A flush latch sits in a cut-out, 26.5 mm wide, in the 2 mm skin of a service door. Its bezel and gasket lie outside, and this part must pull it tight from inside. The latch's body is 26 mm wide and its back lies 22 mm behind the door's outer face. The back has two M4 threads, one at the body's middle and one 44 mm above it. A key barrel of 19 mm diameter turns 52 mm below the middle and must stay free. People pull on the latch with up to 200 N. It sits in a dry electronics bay, and 20 are made a year.

A bridge over the latch's back does the job: two screws pull on its base, and its two legs push on the skin. It is bent as a U from 2 mm 5052 sheet.

The legs stand 32 mm apart inside, so they clear the 26 mm body and land on the skin beside the cut-out. They are 20 mm high, which is the depth from the skin's inner face to the latch's back. The gasket holds the bezel slightly off the door, so the legs touch first and the screws then squeeze the gasket.

The strap is 64 mm long, 10 mm beyond each screw, and ends well above the key barrel. A pull of 200 N in the middle of the 32 mm span gives 1.6 N m. Across the section with its two 4.5 mm holes that is about 44 MPa.

CAD program (build123d, mm):

```python
"""Latch strap. Origin on the latch's back, at its middle; +Y is up the door, and +Z points to the door's skin."""

import math
from build123d import *

SHEET = 2
SIDES = (-1, 1)  # the legs, toward -X and +X
CLEAR = {3: 3.4, 4: 4.5, 5: 5.5, 6: 6.6, 8: 9}  # clearance holes by thread
LATCH_CUT = (26, 124)
UP = (0, 0, 1)
DOWN = (0, 0, -1)
FORE = (1, 0, 0)
LEFT = (0, 1, 0)
CUT = Mode.SUBTRACT


def at(x, y, z, way=UP, along=None):
    """A place whose own Z points along way."""
    return Plane((x, y, z), x_dir=along or (LEFT if abs(way[0]) == 1 else FORE), z_dir=way).location


def block(x0, x1, y0, y1, z0, z1, mode=Mode.ADD):
    with Locations(((x0 + x1) / 2, (y0 + y1) / 2, (z0 + z1) / 2)):
        Box(abs(x1 - x0), abs(y1 - y0), abs(z1 - z0), mode=mode)


def holes(d, starts, way, depth):
    with Locations(*[at(*start, way) for start in starts]):
        Cylinder(d / 2, depth, align=(Align.CENTER, Align.CENTER, Align.MIN), mode=CUT)


def flange(start, end, out, fold, t, length, angle=90, radius=None):
    """Bends the sheet on from its edge start-end, which lies on the face inside the bend, toward fold."""
    r, start, out, fold = radius or t, Vector(start), Vector(out), Vector(fold)
    spot = lambda a, reach: start + fold * r + (out * math.sin(math.radians(a)) - fold * math.cos(math.radians(a))) * reach
    run = (out * math.cos(math.radians(angle)) + fold * math.sin(math.radians(angle))) * length
    inner, outer = spot(angle, r), spot(angle, r + t)
    tip = [inner, inner + run, outer + run, outer] if length else [inner, outer]
    edges = [Edge.make_three_point_arc(spot(0, k), spot(angle / 2, k), spot(angle, k)) for k in (r, r + t)]
    edges += [Edge.make_line(a, b) for a, b in [(spot(0, r), spot(0, r + t)), *zip(tip, tip[1:])]]
    way = Vector(end) - start
    extrude(Face(Wire(edges)), way.length, dir=way.normalized())


LATCH_BACK = 22
LATCH_SCREWS_Y = (0, 44)

flat, (y0, y1) = LATCH_CUT[0] / 2 + 1, LATCH_SCREWS_Y
with BuildPart() as part:
    block(-flat, flat, y0 - 10, y1 + 10, -SHEET, 0)
    for s in SIDES:
        flange((s * flat, y0 - 10, 0), (s * flat, y1 + 10, 0), (s, 0, 0), UP, SHEET, LATCH_BACK - 2 * SHEET)
    holes(CLEAR[4], [(0, y, 0) for y in LATCH_SCREWS_Y], DOWN, SHEET)

result = part.part
```
